Design the fixed housing of a guided air cylinder with 50 mm stroke. Measured from its rear face, a 50 mm piston works between caps whose inner faces lie at 10.5 and 84.5 mm. Each cap has a 50.7 mm flange, held by a 51 x 2 DIN 472 circlip 2.5 mm in from the end. Two 25 mm shafts run 50 mm either side of the piston's axis, in 25 x 28 x 30 bushes at 27–57 and 60–90 mm, with 32 x 4 wipers in front.

Air at up to 10 bar enters by 1/4 NPT at the rear or on one broad face, which also takes 5 mm T-slot switches; our tap needs an 11.5 mm hole. Brackets use M10 on 100 x 42 at the rear and 120 x 40 on the other broad face, each with two 8 mm dowels. The shafts bring 256 N sideways, 160 mm from the rear face. Room is 155 x 70 mm, and a moving plate comes to 97 mm; 1,500 a year.

The switch slots run the full length, so the section is an extrusion in 6063-T6, 140 x 62 mm, sawn to 95 mm. Two valleys on the mounting side take out metal that carries nothing. Where it holds pressure, the barrel's outer wall is 3.5 mm at its thinnest, and 10 bar gives about 7 MPa there.

All three bores are cut right through in one set-up, which keeps them parallel. The guide bores stay at 28 mm, with a 28.4 mm relief for the first 26 mm at the rear, so that bush slides in before it is pressed. Cones of 30° lead bushes and seals in. The cylinder bore is honed and hard anodised.

The lower rear port reaches the rod side through a 7.5 mm gallery and a 3.7 mm cross hole, whose mouth is reamed for a sealing ball. The other rear port meets the drilling under a port on the broad face. Threads on the mounting side stop at 13 mm, because their drillings end about 1.5 mm short of the guide bores.

The model, in build123d:

```python
"""Body."""

import math
from build123d import *

BORE = 50
GUIDE_PITCH = 100
LEAD_ANGLE = 30  # lead-ins that a seal passes
LEAD_SLOPE = math.tan(math.radians(LEAD_ANGLE))
DRILL_POINT = 140
EDGE = 0.5  # broken edges and the mouths of holes
SMALL_EDGE = 0.3
BODY_W = 140
BODY_L = 95
TOP_Y = -32  # face with the switch grooves
FOOT_Y = 30  # mounting face
FOOT_Z = 43.5  # inner edge of each foot
VALLEY_Y = 16
VALLEY_Z = 38  # outer corner of a valley's floor
VALLEY_R = 3
BARREL_Y = 28.5  # flat of the half octagon round the bore
BARREL_Z = 14.5
BARREL_R = 4
FOOT_R = 1.5
LONG_CHAMFER = 1.5
END_CHAMFER = 0.8
SWITCH_PITCH = 25
SWITCH_MOUTH = 5.2  # T-slot for standard cylinder switches
SWITCH_DEPTH = 5
SWITCH_W = 6.4
SWITCH_LIP = 1.5
SWITCH_R = 1
CAP_SEAT_D = 51  # wider than the cap's O-ring and the piston seal, which pass the circlip groove untouched
CAP_SEAT_DEPTH = 6
CLIP_LAND = 2.5
CLIP_GROOVE_D = 54  # DIN 472, 51 x 2
CLIP_GROOVE_W = 2.15
GUIDE_BORE = 28  # H7 right through, for an ISO 3547 bush from each end
GUIDE_RELIEF_D = 28.4  # the rear bush slides in this far before it is pressed
GUIDE_RELIEF_DEPTH = 26
GUIDE_LEAD_D = 29  # mouth of the front bush's lead-in
WIPER_SEAT_D = 32
WIPER_H = 4
PORT_D = 13.6  # 1/4-18 NPTF, ASME B1.20.3: major diameter at the mouth; a fitting runs in four turns by hand and three more by spanner
PORT_TAPER = 16  # 1 in 16 on the diameter
PORT_DRILL = 11.5
PORT_THREAD = 14  # at this depth a short-projection taper tap has its gauge plane at the mouth
PORT_DEPTH = 16.2
EXTEND_PORT = (-14.5, 32.5)  # runs into the drilling under the rear top port
RETRACT_PORT = (-21.5, -29)
TOP_PORT_X = (14.5, 79)
TOP_PORT_Z = 27
FEED_D = 6  # from each top port into the bore
FEED_X = (14, 81)
FEED_Z = 26
FEED_DEPTH = 29
GALLERY_D = 7.5  # from the retract port to the cross hole
GALLERY = (RETRACT_PORT[0], -27.5)
GALLERY_DEPTH = 81
CROSS_HOLE = (TOP_PORT_X[1], -25)
CROSS_D = 3.7
CROSS_DEPTH = 29
BALL_SEAT_D = 3.95  # 5/32 reamer, 0.02 under: the ball seals by its 0.05 of interference
BALL_SEAT_DEPTH = 3
M10 = 10
M10_DRILL = 8.5
M10_MOUTH = 0.8  # countersink of the threads in the body
DOWEL_D = 8  # H7 for ISO 8734 pins
DOWEL_DRILL = 7.8
DOWEL_DEPTH = 10
DOWEL_DRILL_DEPTH = 12
REAR_PATTERN = (42, 100)
REAR_THREAD = 20
REAR_DRILL_DEPTH = 24.5
REAR_DOWELS = [(16.5, 62.5), (-16.5, -62.5)]
MOUNT_PATTERN = (40, 120)  # on the feet
FOOT_X = BODY_L / 2  # middle of the pattern on the feet
FOOT_THREAD = 13
FOOT_DRILL_DEPTH = 15.5
GUIDES_Z = (-GUIDE_PITCH / 2, GUIDE_PITCH / 2)
HEAD = (Align.CENTER, Align.CENTER, Align.MAX)


def point_length(d):
    """Length of a drill's point."""
    return d / 2 / math.tan(math.radians(DRILL_POINT / 2))


def half_section(*points):
    """A sketch through (diameter, height) points, to revolve about Z."""
    with BuildSketch(Plane.XZ) as section:
        with BuildLine():
            Polyline([(d / 2, z) for d, z in points], close=True)
        make_face()
    return section.sketch


def drilling(d, depth):
    """A drilled hole from z = 0 down, with its point."""
    with BuildPart() as hole:
        revolve(half_section((0, 0), (d, 0), (d, -depth), (0, -depth - point_length(d))), Axis.Z)
    return hole.part


def finished_hole(d, depth, drill_d, drill_depth, mouth=SMALL_EDGE):
    """A tapped or reamed hole from z = 0 down: countersink, finished length, pilot drilling."""
    with BuildPart() as hole:
        revolve(half_section((0, 0), (d + 2 * mouth, 0), (d, -mouth), (d, -depth), (0, -depth)), Axis.Z)
        add(drilling(drill_d, drill_depth))
    return hole.part


def pipe_port():
    """A 1/4-18 NPTF port from z = 0 down: countersink, taper thread, pilot drilling."""
    major = lambda depth: (PORT_D - depth / PORT_TAPER, -depth)
    with BuildPart() as port:
        revolve(half_section((0, 0), (PORT_D + 2 * SMALL_EDGE, 0), major(SMALL_EDGE), major(PORT_THREAD), (0, -PORT_THREAD)), Axis.Z)
        add(drilling(PORT_DRILL, PORT_DEPTH))
    return port.part


def corners(pattern):
    """The four holes of a rectangular pattern, in turn."""
    return [(u * pattern[0] / 2, v * pattern[1] / 2) for u, v in ((-1, -1), (1, -1), (1, 1), (-1, 1))]


def body_outline():
    """Outline of the extrusion without its switch grooves, as (y, z)."""
    slope_z = BARREL_Z + BARREL_Y - VALLEY_Y  # the barrel's flanks lie at 45 degrees
    upper = [(TOP_Y, BODY_W / 2), (FOOT_Y, BODY_W / 2), (FOOT_Y, FOOT_Z), (VALLEY_Y, VALLEY_Z), (VALLEY_Y, slope_z), (BARREL_Y, BARREL_Z)]
    with BuildSketch() as outline:
        with BuildLine():
            Polyline(upper + [(y, -z) for y, z in reversed(upper)], close=True)
        make_face()
        fillet(outline.vertices().filter_by(lambda v: abs(v.X - VALLEY_Y) < 1e-3), VALLEY_R)
        fillet(outline.vertices().filter_by(lambda v: abs(v.X - BARREL_Y) < 1e-3), BARREL_R)
        fillet(outline.vertices().filter_by(lambda v: abs(abs(v.Y) - FOOT_Z) < 1e-3), FOOT_R)
        chamfer(outline.vertices().filter_by(lambda v: abs(abs(v.Y) - BODY_W / 2) < 1e-3), LONG_CHAMFER)
    return outline.sketch


def switch_grooves():
    """Section of both T-slots with their rounded lips, as (y, z)."""
    with BuildSketch() as grooves:
        with Locations((TOP_Y, -SWITCH_PITCH / 2), (TOP_Y, SWITCH_PITCH / 2)):
            Rectangle(SWITCH_DEPTH, SWITCH_MOUTH, align=(Align.MIN, Align.CENTER))
            Rectangle(SWITCH_DEPTH, 2 * SWITCH_MOUTH, align=(Align.MAX, Align.CENTER))
            with Locations((SWITCH_LIP, 0)):
                Rectangle(SWITCH_DEPTH - SWITCH_LIP, SWITCH_W, align=(Align.MIN, Align.CENTER))
        fillet(grooves.vertices().group_by(Axis.X)[-1], SWITCH_R)
        fillet(grooves.vertices().filter_by(lambda v: abs(v.X - TOP_Y - SWITCH_LIP) < 1e-3 and abs(abs(v.Y) - SWITCH_PITCH / 2) > SWITCH_MOUTH / 2 + 1e-3), EDGE)
        fillet(grooves.vertices().filter_by(lambda v: abs(v.X - TOP_Y) < 1e-3 and abs(abs(v.Y) - SWITCH_PITCH / 2) < SWITCH_MOUTH / 2 + 1e-3), EDGE)
    return grooves.sketch


def cap_seat():
    """Counterbore from z = 0 down, with its circlip groove and the cone that stops the cap and leads the seals into the bore."""
    cone = (CAP_SEAT_D - BORE) / 2 / LEAD_SLOPE
    with BuildPart() as seat:
        revolve(half_section((0, 0), (CAP_SEAT_D + 2 * EDGE, 0), (CAP_SEAT_D, -EDGE / LEAD_SLOPE), (CAP_SEAT_D, -CAP_SEAT_DEPTH),
                             (BORE, -CAP_SEAT_DEPTH - cone), (0, -CAP_SEAT_DEPTH - cone)), Axis.Z)
        with Locations((0, 0, -CLIP_LAND)):
            Cylinder(CLIP_GROOVE_D / 2, CLIP_GROOVE_W, align=HEAD)
    return seat.part


def counterbore(d, depth):
    """A flat-bottomed seat from z = 0 down, with a broken mouth."""
    with BuildPart() as seat:
        revolve(half_section((0, 0), (d + 2 * SMALL_EDGE, 0), (d, -SMALL_EDGE), (d, -depth), (0, -depth)), Axis.Z)
    return seat.part


def bush_lead(d):
    """The cone from diameter d at z = 0 down into a guide bore."""
    with BuildPart() as lead:
        Cone(GUIDE_BORE / 2, d / 2, (d - GUIDE_BORE) / 2 / LEAD_SLOPE, align=HEAD)
    return lead.part


rear = lambda y, z: Plane((0, y, z), z_dir=(-1, 0, 0))
front = lambda y, z: Plane((BODY_L, y, z), z_dir=(1, 0, 0))
top = lambda x, z: Plane((x, TOP_Y, z), z_dir=(0, -1, 0))
foot = lambda x, z: Plane((FOOT_X + x, FOOT_Y, z), z_dir=(0, 1, 0))
dowel_hole = finished_hole(DOWEL_D, DOWEL_DEPTH, DOWEL_DRILL, DOWEL_DRILL_DEPTH, EDGE)
with BuildPart() as body:
    # The extrusion with its three bores
    extrude(Plane.YZ * body_outline(), BODY_L, dir=(1, 0, 0))
    ends = body.faces().filter_by(Axis.X)
    chamfer(ends[0].edges() + ends[1].edges(), END_CHAMFER)
    extrude(Plane.YZ * switch_grooves(), BODY_L, dir=(1, 0, 0), mode=Mode.SUBTRACT)
    with BuildSketch(Plane.YZ):
        Circle(BORE / 2)
        with GridLocations(0, GUIDE_PITCH, 1, 2):
            Circle(GUIDE_BORE / 2)
    extrude(amount=BODY_L, mode=Mode.SUBTRACT)
    with Locations(rear(0, 0), front(0, 0)):
        add(cap_seat(), mode=Mode.SUBTRACT)
    with Locations(*[rear(0, z) for z in GUIDES_Z]):
        add(counterbore(GUIDE_RELIEF_D, GUIDE_RELIEF_DEPTH), mode=Mode.SUBTRACT)
        with Locations((0, 0, -GUIDE_RELIEF_DEPTH)):
            add(bush_lead(GUIDE_RELIEF_D), mode=Mode.SUBTRACT)
    with Locations(*[front(0, z) for z in GUIDES_Z]):
        add(counterbore(WIPER_SEAT_D, WIPER_H), mode=Mode.SUBTRACT)
        with Locations((0, 0, -WIPER_H)):
            add(bush_lead(GUIDE_LEAD_D), mode=Mode.SUBTRACT)

    # Air ways
    with Locations(rear(*EXTEND_PORT), rear(*RETRACT_PORT), *[top(x, TOP_PORT_Z) for x in TOP_PORT_X]):
        add(pipe_port(), mode=Mode.SUBTRACT)
    with Locations(*[top(x, FEED_Z) for x in FEED_X]):
        add(drilling(FEED_D, FEED_DEPTH), mode=Mode.SUBTRACT)
    with Locations(rear(*GALLERY)):
        add(drilling(GALLERY_D, GALLERY_DEPTH), mode=Mode.SUBTRACT)
    with Locations(top(*CROSS_HOLE)):
        add(finished_hole(BALL_SEAT_D, BALL_SEAT_DEPTH, CROSS_D, CROSS_DEPTH, SMALL_EDGE / 2), mode=Mode.SUBTRACT)

    # Mounting holes in the rear face and the feet
    with Locations(*[rear(*at) for at in corners(REAR_PATTERN)]):
        add(finished_hole(M10, REAR_THREAD, M10_DRILL, REAR_DRILL_DEPTH, M10_MOUTH), mode=Mode.SUBTRACT)
    with Locations(*[foot(*at) for at in corners(MOUNT_PATTERN)]):
        add(finished_hole(M10, FOOT_THREAD, M10_DRILL, FOOT_DRILL_DEPTH, M10_MOUTH), mode=Mode.SUBTRACT)
    with Locations(*[rear(*at) for at in REAR_DOWELS], *[foot(0, side * MOUNT_PATTERN[1] / 2) for side in (-1, 1)]):
        add(dowel_hole, mode=Mode.SUBTRACT)

result = body.part
```
